This part is the lid of an air spring's damping tank and holds the adjustable throttle between spring and tank, at up to 0.7 MPa of dry air. From the centre of its top face: the spring's base lies on top, with air inside a 67 mm circle, a 72 x 3 O-ring of its own round that, and M5 screws on a 69 mm square reaching 8 mm down. The tank hangs below by M5 screws on the same square, reaching 9 mm up; its mouth is 63 mm wide and its flange plain. Everything is lowered through an 87 mm square window. The throttle's needle enters from one side, 28 mm off centre and 36 mm down. It has a 6 mm sealing land 11 to 22 mm inside the side face, a tip tapering from 3.4 to 2.6 mm that ends 33.5 mm inside at half open, 1.5 mm of travel each way, and an M10 x 1 gland. The open area must reach about 1.8 mm². We need 300 a year.

All the air has to pass the needle, so I drill the whole path into one solid block. It is milled from 6061, 84 mm square and 58 mm high, 1.5 mm clear of the window on each side.

- **Riser:** 4 mm, from the top face down into the needle's bore. Its edge lies 33.3 mm from the centre, just inside the 67 mm circle.
- **Needle bore:** M10 x 1 for the gland, then 6 mm reamed for the O-ring, with a 60° lead-in that doesn't cut the ring.
- **Seat:** 3 mm, starting 32 mm inside. With the needle right back, its 2.6 mm tip leaves π(1.5² - 1.3²) = 1.8 mm².
- **Throat:** 5 mm, from the seat down to the tank, opening inside the 63 mm mouth.

The flange is plain, so the underside carries a groove for a 68 x 3 O-ring, 2.4 mm deep. The M5 holes are blind and lie outside both rings, so no thread can leak.

The part in OpenSCAD (millimetres):

```openscad
// Orifice block. The tank's lid. The only way from the spring to the tank is drilled in it: down the riser, past the needle, down the throat.

$fn = 96;

LEG_Z = 105;
LEG_H = 377;
CAP_Z = LEG_Z + LEG_H;
CAP_T = 12;
PITCH = 0.8;  // M5
TANK_SEAL = [68, 3];  // bore, cord
GROOVE_DEPTH = 0.8;  // of the cord
GROOVE_WIDTH = 1.3;
SEAL_BORE = 6;
SEAL_MOUTH = 7;
SEAL_LEAD_IN = 60;
BLOCK = 84;
BLOCK_H = 58;
BLOCK_R = 8;
TANK_HOLES = 69;
TANK_TAPPED = 11;
NEEDLE_Z = 458;
NEEDLE_OFFSET = 28;
NEEDLE_DROP = CAP_Z + CAP_T - NEEDLE_Z;
GLAND_THREAD = 10;
GLAND_PITCH = 1;
GLAND_TAPPED = 10;
GLAND_DRILLED = 13;
RISER_AT = 28;
RISER_D = 4;
SEAT_AT = 32;
SEAT_D = 3;
SEAT_L = 4;
THROAT_AT = 37.5;
THROAT_D = 5;
THROAT_L = BLOCK_H - NEEDLE_DROP + SEAT_D;
CORNERS = [[-1, -1], [1, -1], [1, 1], [-1, 1]];  // front left, front right, rear right, rear left
eps = 0.01;

function drill_point(d) = 0.3 * d;

// A face groove for an O-ring, cut upward from z = 0.
module groove(seal) {
    cord = seal[1];
    r = (seal[0] + cord) / 2;
    width = GROOVE_WIDTH * cord;
    rotate_extrude($fn = 240)
        translate([r - width / 2, -eps])
            square([width, GROOVE_DEPTH * cord + eps]);
}

// A tapped hole below z = 0, drilled three pitches deeper.
module blind_tapped(d, depth) {
    core = (d - PITCH) / 2;
    drilled = depth + 3 * PITCH;
    rotate_extrude()
        polygon([
            [0, eps],
            [0, -drilled - drill_point(2 * core)],
            [core, -drilled],
            [core, -depth],
            [d / 2, -depth],
            [d / 2, eps]
        ]);
}

module tank_holes() {
    for (corner = CORNERS)
        translate(corner * TANK_HOLES / 2)
            blind_tapped(5, TANK_TAPPED);
}

// Gland, seal bore and seat, bored upward from z = 0.
module needle_port() {
    core = (GLAND_THREAD - GLAND_PITCH) / 2;
    lead_in = (SEAL_MOUTH - SEAL_BORE) / 2 / tan(SEAL_LEAD_IN / 2);
    rotate_extrude()
        polygon([
            [0, -eps],
            [GLAND_THREAD / 2, -eps],
            [GLAND_THREAD / 2, GLAND_TAPPED],
            [core, GLAND_TAPPED],
            [core, GLAND_DRILLED],
            [SEAL_MOUTH / 2, GLAND_DRILLED],
            [SEAL_BORE / 2, GLAND_DRILLED + lead_in],
            [SEAL_BORE / 2, SEAT_AT],
            [SEAT_D / 2, SEAT_AT],
            [SEAT_D / 2, SEAT_AT + SEAT_L],
            [0, SEAT_AT + SEAT_L]
        ]);
}

// Drilled upward from z = 0.
module throat() {
    rotate_extrude()
        polygon([
            [0, -eps],
            [THROAT_D / 2, -eps],
            [THROAT_D / 2, THROAT_L],
            [0, THROAT_L + drill_point(THROAT_D)]
        ]);
}

difference() {
    translate([0, 0, -BLOCK_H])
        linear_extrude(BLOCK_H)
            offset(r = BLOCK_R)
                square(BLOCK - 2 * BLOCK_R, center = true);

    translate([BLOCK / 2, NEEDLE_OFFSET, -NEEDLE_DROP])
        rotate([0, -90, 0])
            needle_port();

    translate([BLOCK / 2 - RISER_AT, NEEDLE_OFFSET, -NEEDLE_DROP])
        cylinder(d = RISER_D, h = NEEDLE_DROP + eps);

    translate([BLOCK / 2 - THROAT_AT, NEEDLE_OFFSET, -BLOCK_H])
        throat();

    translate([0, 0, -BLOCK_H])
        groove(TANK_SEAL);

    tank_holes();
    translate([0, 0, -BLOCK_H])
        rotate([180, 0, 0])
            tank_holes();
}
```
